Each cutting blade of a robotic mower swings on one pivot, which also has to come out when the owner changes the blade.

1. Blade: 0.8 mm thick, hardened, with a 6.3 mm hole. It must swing freely, never be clamped.
2. Above it is the spinning disc, with a flat face 1.4 mm above the blade's underside. In it sits a brass M4 threaded insert, 5.7 mm long, flush with that face, in a hole 8 mm deep.
3. The blade pulls sideways with 18 N at 2,500 rpm, and strikes stones now and then.
4. The lowest cut puts the blade's underside 20 mm above the ground, so little may hang below it.
5. The owner uses a common hand tool, from below.
6. Wet grass and grit. Three a mower: 45,000 a year.

A shoulder screw lets the pivot be tightened hard while the blade stays free. The 6 mm shoulder is 1.4 mm long and seats on the disc and insert, which leaves the 0.8 mm blade 0.6 mm of play.

Cold heading with a rolled thread suits 45,000 small headed pieces. Soft C10C steel forms easily. Head and shoulder are then case hardened 0.25 mm deep against the rubbing blade, and zinc plated.

The head is 11 mm across and overlaps the blade's hole by more than 2 mm all round. It is 2.6 mm high, so at the lowest cut it passes 17.4 mm above the ground. A 3 mm hexagon socket, 2 mm deep, takes an ordinary key.

The M4 end is 6 mm long. Its first 0.7 mm is a relief, so about 5 mm of thread engages in the insert. The relief is 3 mm across; 18 N acting at most 1.7 mm away bends it with only about 11 MPa.

The part in FreeCAD (millimetres):

```python
"""Blade screw."""

import math

import FreeCAD as App
import Part
from FreeCAD import Vector

RELIEF = 1.4  # pitches by which a thread's relief lies under its diameter
DISC_Z = 1.4
BLADE_SCREW = ((11, 2.6), (6, DISC_Z), (4, 6), 0.7, (3, 2))  # head, shoulder, thread, pitch, socket


def section(points):
    """A face of (radius, z) corners, to revolve about z."""
    corners = [Vector(x, 0, z) for x, z in points]
    return Part.Face(Part.makePolygon(corners + corners[:1]))


def shoulder_screw(head, shoulder, thread, pitch, socket):
    """A headed screw on its shoulder's end at z = 0, head up; head, shoulder and thread are (diameter, length), socket (across flats, depth)."""
    top, neck, r = shoulder[1] + head[1], (thread[0] - RELIEF * pitch) / 2, thread[0] / 2
    shank = [(0, -thread[1]), (r - 0.6 * pitch, -thread[1]), (r, 0.6 * pitch - thread[1]), (r, -pitch), (neck, -pitch), (neck, 0), (shoulder[0] / 2, 0)]
    profile = section([*shank, (shoulder[0] / 2, shoulder[1]), (head[0] / 2, shoulder[1]), (head[0] / 2, top - 0.8), (head[0] / 2 - 0.8, top), (0, top)])
    screw = profile.revolve(Vector(0, 0, 0), Vector(0, 0, 1), 360)

    corner = socket[0] / 2 / math.cos(math.pi / 6)
    hexagon = [Vector(corner * math.cos(i * math.pi / 3), corner * math.sin(i * math.pi / 3), top) for i in range(6)]
    recess = Part.Face(Part.makePolygon(hexagon + hexagon[:1])).extrude(Vector(0, 0, -socket[1]))
    return screw.cut(recess)


result = shoulder_screw(*BLADE_SCREW)
Part.show(result)
```
